This post stands at the left end of the cooling pack in an outdoor generator set, seen from the air outlet; 150 are needed a year. From the middle of its seat, a steel bearer 200 mm wide to which it is welded, the pack's M10 bolts lie 35 mm toward the outlet at 80 and 1,255 mm up and 52 mm toward the engine at 230 and 1,205 mm up, each in a steel sleeve 16 mm across and 10.5 mm long, with 4 mm rubber either side of the post; 28 mm outboard of the inner rubber, the silencer's M10 bolts (1,485 and 1,655 mm up) need a face 90 mm toward the outlet, and the M8 bolts of bulkhead and shroud (110, 360, 750, 1,140 and 1,575 mm up) one 90 mm toward the engine. It bears 100 kg of these neighbours, centred 1 m up, with road jolts of 1 g lengthwise.

The neighbours want three faces: the pack inboard, the silencer toward the outlet, bulkhead and shroud toward the engine. A channel that opens outward gives all three from one folded sheet, and its open side lets a spanner reach the nuts.

The web is 180 mm wide, which sets the two flanges 90 mm from the middle. The flanges are 50 mm deep, so the bolt rows at 28 mm sit well inside them.

S235 of 3 mm suits the sleeves: 4 + 3 + 4 = 11 mm, so a 10.5 mm sleeve squeezes the rubber by 0.5 mm and then stops the bolt. The 17 mm holes leave 0.5 mm round each sleeve.

A 1 g jolt gives 100 × 9.81 × 1 = 980 N m at the foot. With a section modulus of about 40,700 mm³ that is 24 MPa. The post ends at 1,680 mm, 25 mm above the top bolt.

The model, in CadQuery:

```python
"""Cooler post left."""

import cadquery as cq

DECK = 230
BEND_R = 4
WALL = 50  # depth of the flanges
BEARER_H = 50
PACKER_T = 10
BEARER_TOP = DECK + PACKER_T + BEARER_H
COOLER_BEARER_Y = 430
COOLER_HALF = 550
COOLER_Y0 = 340
COOLER_Y1 = 520
COOLER_POST_T, COOLER_POST_TOP, COOLER_BOLT_X = 3, 1970, 578
COOLER_SLEEVE = (16, 10.5, 10.5)
RADIATOR_BOLTS, AIR_COOLER_BOLTS = ((395, 370), (395, 1545)), ((482, 520), (482, 1495))
BULKHEAD_BOLTS_Z = (400, 1865)
SHROUD_BOLTS_Z = (650, 1040, 1430)
SILENCER_Z = 1860
SILENCER_BOLTS_Z = (-85, 85)


def pierce(sheet, d, points, plane="XY", x=0, reach=7):
    """Holes through the sheet that lies at the points."""
    drills = cq.Workplane(plane, origin=(x, 0, 0)).pushPoints(points).circle(d / 2).extrude(reach, both=True)
    return sheet.cut(drills)


def make_cooler_post_right():
    """Channel, open outward; x runs along the set from the middle of its bearer, y up from the floor."""
    half = (COOLER_Y1 - COOLER_Y0) / 2
    length = COOLER_POST_TOP - BEARER_TOP
    t = COOLER_POST_T
    base = cq.Workplane("XY", origin=(0, BEARER_TOP + length / 2, 0))

    inside = (
        base.workplane(offset=t)
        .box(2 * (half - t), length, WALL - t, centered=(True, True, False))
        .faces("<Z").edges("|Y").fillet(BEND_R)
    )
    post = (
        base.box(2 * half, length, WALL, centered=(True, True, False))
        .faces("<Z").edges("|Y").fillet(BEND_R + t)
        .cut(inside)
    )

    bolt_z = COOLER_BOLT_X - COOLER_HALF
    post = pierce(post, COOLER_SLEEVE[0] + 1, [(y - COOLER_BEARER_Y, z) for y, z in RADIATOR_BOLTS + AIR_COOLER_BOLTS])
    post = pierce(post, 11, [(SILENCER_Z + z, bolt_z) for z in SILENCER_BOLTS_Z], "YZ", -half)
    post = pierce(post, 9, [(z, bolt_z) for z in BULKHEAD_BOLTS_Z + SHROUD_BOLTS_Z], "YZ", half)
    return post


piece = make_cooler_post_right()

result = piece.mirror("YZ")
```
